The frame of a bench tube shaker stands on M4 foot screws at (±78,-128) and (±78,72) mm from the motor axis, y to the rear, in a base free over x ±92 and y -158 to 91. Above its underside it holds three 22x7 mm crank bearings, tops at 59 mm, on a 53 mm radius at 90, 210 and 330°, with 3.2 mm screw heads below them; a motor plate at 37 mm, on M4 screws at 46 mm radius, 30, 150 and 270°, with a 60 mm motor hanging 30 mm below; two 50 N springs on 3x16 mm cross pins at (±52,0); and, at 10 mm, a supply on M3 screws at x -47 and 70, y -147 and -70, and brackets and earths on M4 screws at (±72,-43), (76.8,±20), (-54,79), (-26,79), (-70,42), (25,77); and, at 9 mm, cable tie mounts on M3 screws at (-71,14), (-71,-21), (52,68). The other parts weigh 4.6 kg and rock it with 2.7 N m; 1,000 a year.

The rocking couple of 2.7 N m acts on feet 156 mm apart, which is 17 N up and down at each side. The other parts alone press 4.6 x 9.81 / 2 = 23 N there. About 3.4 kg of cast iron, most of it in a 9 mm plate low down, raises that to 39 N.

Sand casting gives plate, towers and posts in one piece without cores, with 1.5 to 3 degrees of draft. The three bearing seats are bored in one set-up, so that the cranks stand parallel and correctly spaced. Each seat is 22.03 mm wide and 7 mm deep, with 4 mm of iron round it. Below its 1.5 mm shoulder, a relief 5 mm deep clears the crank's screw.

A 66 mm well lets the motor reach below the plate's top with 3 mm to spare all round. The screw pads stand 1 mm proud, so the plate between them stays as cast. The spring pins lie in counterbores 4.5 mm deep, so neither they nor the hooks project underneath.

The model, in CadQuery:

```python
"""Chassis. The origin lies on its underside, 36 mm in front of the motor axis; y points to the rear, z up."""

import math
import cadquery as cq

FEET = [(x, y) for x in (-78, 78) for y in (-92, 108)]
INLET_X = -40
BOARD_HOLES = (144, 52)
DRIVE_Y = 36
IDLER_R = 53
POST_R = 46
CHASSIS_W = 176
CHASSIS_D = 244
CHASSIS_Y = 3
CHASSIS_T = 9
CHASSIS_R = 18
PAD_D, PAD_H, POST_D, POST_H, POST_TAP, TOWER_D, TOWER_H, MOTOR_WELL = 15, 10, 14, 37, 11, 30, 59, 66
BEARING_W = 7
SEAT_D = 22.03
RELIEF_D = 19
RELIEF_H = 5
SPRING_X = 52
SPRING_HOLE = 11
ANCHOR_L = 16
ANCHOR_SINK = 4.5
FAN_X = 85.8
SUPPLY_HOLES = (117, 77)
SUPPLY_AT = (11.5, -72.5)
STRAP_SCREWS = [(s * BOARD_HOLES[0] / 2, -7) for s in (-1, 1)]
FAN_SCREWS = [(FAN_X - 9, DRIVE_Y + s * 20) for s in (-1, 1)]
REAR_SCREWS = [(INLET_X + s * 14, 115) for s in (-1, 1)]
EARTH_SCREWS = [(-70, 78), (25, 113)]  # of the mains, and of the thermal plate
SUPPLY_SCREWS = [(SUPPLY_AT[0] + i * SUPPLY_HOLES[0] / 2, SUPPLY_AT[1] + j * SUPPLY_HOLES[1] / 2) for i in (-1, 1) for j in (-1, 1)]
TAPPED_PADS = [*STRAP_SCREWS, *FAN_SCREWS, *REAR_SCREWS, *EARTH_SCREWS]
CHASSIS_TIES = [(-71, 50), (-71, 15), (52, 104)]
M3_CLEAR = 3.4


def tan(degrees):
    return math.tan(math.radians(degrees))


def polar(radius, degrees):
    return radius * math.cos(math.radians(degrees)), radius * math.sin(math.radians(degrees))


IDLERS = [polar(IDLER_R, angle) for angle in (90, 210, 330)]
POSTS = [polar(POST_R, angle) for angle in (30, 150, 270)]
SPRINGS = [(-SPRING_X, 0), (SPRING_X, 0)]


def turned(*outline):
    """A solid of revolution about Z through (radius, height) points."""
    return cq.Workplane("XZ").polyline(outline).close().revolve(360, (0, 0, 0), (0, 1, 0)).val()


def drilled(d, depth):
    """A blind hole from z = 0 down, with the drill's point."""
    return turned((0, 0), (0, -depth - d / 2 / tan(59)), (d / 2, -depth), (d / 2, 0))


def placed(solid, places, origin):
    """Copies of a solid at (x, y) places about an origin."""
    return cq.Workplane("XY", origin=origin).pushPoints(places).eachpoint(lambda loc: solid.moved(loc))


def chassis_casting():
    """The chassis before its holes, at finished size; the casting itself needs stock on the faces that are machined."""
    spread = CHASSIS_T * tan(3)
    outline = (
        cq.Sketch()
        .rect(CHASSIS_W + 2 * spread, CHASSIS_D + 2 * spread)
        .vertices()
        .fillet(CHASSIS_R + spread)
    )
    casting = cq.Workplane("XY", origin=(0, CHASSIS_Y, 0)).placeSketch(outline).extrude(CHASSIS_T, taper=3)

    for places, d, height, draft in ((IDLERS, TOWER_D, TOWER_H, 1.5), (POSTS, POST_D, POST_H, 2)):
        rise = height - CHASSIS_T
        tower = cq.Solid.makeCone(d / 2 + rise * tan(draft), d / 2, rise)
        casting = casting.union(placed(tower, places, (0, DRIVE_Y, CHASSIS_T)))
    casting = (
        casting.edges("%CIRCLE")
        .filter(lambda e: e.IsClosed() and abs(e.Center().z - CHASSIS_T) < 1e-4)
        .fillet(3)
    )

    pad = cq.Solid.makeCone(PAD_D / 2, PAD_D / 2 - (PAD_H - CHASSIS_T) * tan(50), PAD_H - CHASSIS_T)
    well = cq.Solid.makeCone(MOTOR_WELL / 2, MOTOR_WELL / 2 + PAD_H * 2 * tan(3), PAD_H * 2)
    return (
        casting
        .union(placed(pad, TAPPED_PADS + SUPPLY_SCREWS, (0, 0, CHASSIS_T)))
        .cut(placed(well, [(0, 0)], (0, DRIVE_Y, 0)))
    )


chassis = (
    chassis_casting()
    # seats of 608 bearings
    .copyWorkplane(cq.Workplane("XY", origin=(0, DRIVE_Y, TOWER_H)))
    .pushPoints(IDLERS)
    .cboreHole(RELIEF_D, SEAT_D, BEARING_W, BEARING_W + RELIEF_H)
    .cut(placed(drilled(4, POST_TAP), POSTS, (0, DRIVE_Y, POST_H)))
    .copyWorkplane(cq.Workplane("XY", origin=(0, 0, PAD_H)))
    .pushPoints(TAPPED_PADS + FEET)
    .hole(4)
    .pushPoints(SUPPLY_SCREWS)
    .hole(M3_CLEAR)
    .pushPoints(CHASSIS_TIES)
    .hole(3)
    .copyWorkplane(cq.Workplane(cq.Plane(origin=(0, DRIVE_Y, 0), xDir=(1, 0, 0), normal=(0, 0, -1))))
    .pushPoints(SPRINGS)
    .cboreHole(SPRING_HOLE, ANCHOR_L + 1, ANCHOR_SINK)
)

result = chassis
```
